- Closes the back of a cube-shaped talking toy; a child must not open it by hand.
- Datum: centre of the toy's front face, z rearward, y up.
- Sleeve: ends at z 42.5, 47.5 mm square with 8.5 corners, bore 44.5.
- Core inside it: rim at z 40.5, 44.2 outside, 41.6 inside.
- Seats for clamping: z 32.1 at (±16.4, ±16.4), for 1.7 × 14 screws with 3.2 heads; the thread starts at z 25.3.
- Speaker: 20 across at (0, 7.5), face at z 42.15, sealed by a foam ring 22 outside, 16 inside, 2 thick, with 0.1 mesh.
- Power key: 5.8 head at (9.5, -5.2), with a wider flange in front of the cover.
- USB-C shell: 8.94 × 3.16 at (0, -15), mouth at z 44.9.
- Sleeve and core each have a gate mark 6 wide, up to 0.5 proud, on their rear edges at x 10, underside.
- 50,000 a year.

Screws keep a child out, and they should clamp the inner parts directly. So four posts reach 11.3 mm forward to the seats. The heads sink into 3.5 mm counterbores and bear on 1.6 mm floors.

The cover is ABS, moulded, with a 1.6 mm rear wall. Its spigot enters the sleeve but stops 0.3 mm short of the core's rim, so the posts meet their seats first. Four tongues, 20 mm wide, stand inside the core with 0.15 mm of clearance and locate the cover.

The grille has 37 holes of 1.2 mm, all within the foam ring's 16 mm bore. The ring's seat is 0.2 mm deep, which leaves the 2 mm foam 1.35 mm of height, enough squeeze to seal. The key's hole clears its head by 0.12 mm all round. The USB opening is 9.5 × 3.7 mm, about 0.27 mm clear of the shell. Both have lead-ins inside, because the cover closes over them blind. Two pockets clear the gate marks: one 0.6 mm deep in the flange, and one 0.3 mm deep in the spigot's end, where the 0.3 mm gap to the core's rim gives the rest.

The part in build123d (millimetres):

```python
"""Rear cover."""

from math import radians, tan
from build123d import *

SIZE, CORNER, DEPTH = 47.5, 8.5, 45
DRAFT = 0.5
LEAD_IN = 0.3
MARGIN = 0.3  # outlasts three moulded sizes in a row
SLEEVE_L = 42.5
SLEEVE_WALL = 1.5
PLAY = 0.15
CORE_L = 40.5
CORE_WALL = 1.3
CASE_PITCH = 32.8
CASE_SCREW = 1.7
POST_D, POST_BORE, POST_FLOOR, SCREW_PLAY = 5.4, 3.5, 1.6, 0.3
CARRIER_Z = 26.5
CARRIER_T = 1.2
SEAT_H = 4.4
SPEAKER_Y = 7.5
GASKET_D = 22
GASKET_SEAT = 0.2
COVER_ROUND = 2.4
COVER_WALL, TONGUE_W, TONGUE_L, TONGUE_T = 1.6, 20, 2.5, 1.1
GRILLE_D, GRILLE_PITCH = 1.2, 2.3
GATE_X, GATE_W, RELIEF_H, RELIEF_LAND = 10, 6, 0.6, 0.5  # gates of sleeve and core, and the pockets for their vestiges in the cover
USB_Y = -15
USB_OPENING = (9.5, 3.7)
PORT_PITCH = 19
KEY_Y = -5.2
KEY_D = 5.8
BORE = SIZE - 2 * SLEEVE_WALL
CARRIER_BACK = CARRIER_Z + CARRIER_T
POST_Z = CARRIER_BACK + SEAT_H
COVER_IN = DEPTH - COVER_WALL
KEY_X = PORT_PITCH / 2  # over a wall inside the toy that backs the key's switch; the key's middle is 13.6 from that of the USB opening
CASE_SCREWS = [(x * CASE_PITCH / 2, y * CASE_PITCH / 2) for x in (-1, 1) for y in (-1, 1)]


def bore_at(z):
    """Width of the sleeve's bore, which opens toward the rear."""
    return BORE - 2 * (SLEEVE_L - z) * tan(radians(DRAFT))


def core_at(z):
    return bore_at(z) - 2 * PLAY


def room_at(z):
    return core_at(z) - 2 * CORE_WALL


def level(z):
    return Plane.XY.offset(z)


def square(size, z, radius=None):
    """A rounded square at z; without a radius its corners are concentric with those of the body."""
    with BuildSketch(level(z)) as outline:
        RectangleRounded(size, size, radius or CORNER - (SIZE - size) / 2)
    return outline.sketch


def discs(d, z, places=((0, 0),)):
    with BuildSketch(level(z)) as outline:
        with Locations(*places):
            Circle(d / 2)
    return outline.sketch


def gate_relief():
    """Two pockets in the cover for the vestiges of gates: the sleeve's in the flange, inside the seam, and the core's in the end of the spigot."""
    spigot, tongue = core_at(CORE_L) / 2, room_at(CORE_L) / 2 - PLAY
    with BuildPart() as part:
        for inner, outer, z in ((spigot, SIZE / 2 - RELIEF_LAND, SLEEVE_L), (tongue, spigot + PLAY, CORE_L)):
            with Locations((GATE_X, -inner, z)):
                Box(GATE_W + 2 * RELIEF_H, outer - inner, RELIEF_H, align=(Align.CENTER, Align.MAX, Align.MIN))
    return part.part


spigot, spigot_end = core_at(CORE_L), CORE_L + MARGIN
with BuildPart() as part:
    extrude(square(SIZE, SLEEVE_L), DEPTH - SLEEVE_L)
    fillet(part.faces().sort_by(Axis.Z)[-1].edges(), COVER_ROUND)
    # spigot in the sleeve; it ends short of the core, so that the screws clamp through their posts
    extrude(square(spigot, spigot_end), SLEEVE_L - spigot_end)
    chamfer(part.faces().sort_by(Axis.Z)[0].edges(), LEAD_IN)
    extrude(square(spigot - 2 * CORE_WALL, spigot_end), COVER_IN - spigot_end, taper=2 * DRAFT, mode=Mode.SUBTRACT)
    # four tongues stand inside the core and locate the cover
    outside = room_at(CORE_L) / 2 - PLAY
    with BuildSketch(level(spigot_end)):
        with PolarLocations(outside, 4):
            Rectangle(2 * TONGUE_T, TONGUE_W)
    extrude(amount=COVER_IN - spigot_end, taper=-2 * DRAFT)
    with BuildSketch(level(spigot_end)):
        with PolarLocations(outside - TONGUE_T / 2, 4):
            Rectangle(TONGUE_T, TONGUE_W)
    extrude(amount=-TONGUE_L, taper=4 * DRAFT)
    add(gate_relief(), mode=Mode.SUBTRACT)
    # posts for the case screws, counterbored from outside
    extrude(discs(POST_D, POST_Z, CASE_SCREWS), COVER_IN - POST_Z, taper=-DRAFT)
    extrude(discs(POST_BORE, POST_Z + POST_FLOOR, CASE_SCREWS), DEPTH - POST_Z, taper=-DRAFT, mode=Mode.SUBTRACT)
    extrude(discs(CASE_SCREW + SCREW_PLAY, POST_Z, CASE_SCREWS), POST_FLOOR, mode=Mode.SUBTRACT)
    # gasket seat, grille, key hole and USB-C opening
    extrude(discs(GASKET_D + 0.4, COVER_IN, [(0, SPEAKER_Y)]), GASKET_SEAT, mode=Mode.SUBTRACT)
    with BuildSketch(level(COVER_IN)):
        with Locations((0, SPEAKER_Y)):
            Circle(GRILLE_D / 2)
            for ring in (1, 2, 3):
                with PolarLocations(ring * GRILLE_PITCH, 6 * ring):
                    Circle(GRILLE_D / 2)
        with Locations((KEY_X, KEY_Y)):
            Circle(KEY_D / 2 + 0.12)
        with Locations((0, USB_Y)):
            SlotOverall(*USB_OPENING)
    extrude(amount=COVER_WALL, mode=Mode.SUBTRACT)
    # lead-ins for the key and for the socket's shell
    with BuildSketch(level(COVER_IN)):
        with Locations((KEY_X, KEY_Y)):
            Circle(KEY_D / 2 + 0.12 + LEAD_IN)
        with Locations((0, USB_Y)):
            SlotOverall(*(size + 2 * LEAD_IN for size in USB_OPENING))
    extrude(amount=LEAD_IN * 1.5, taper=45, mode=Mode.SUBTRACT)

result = part.part
```
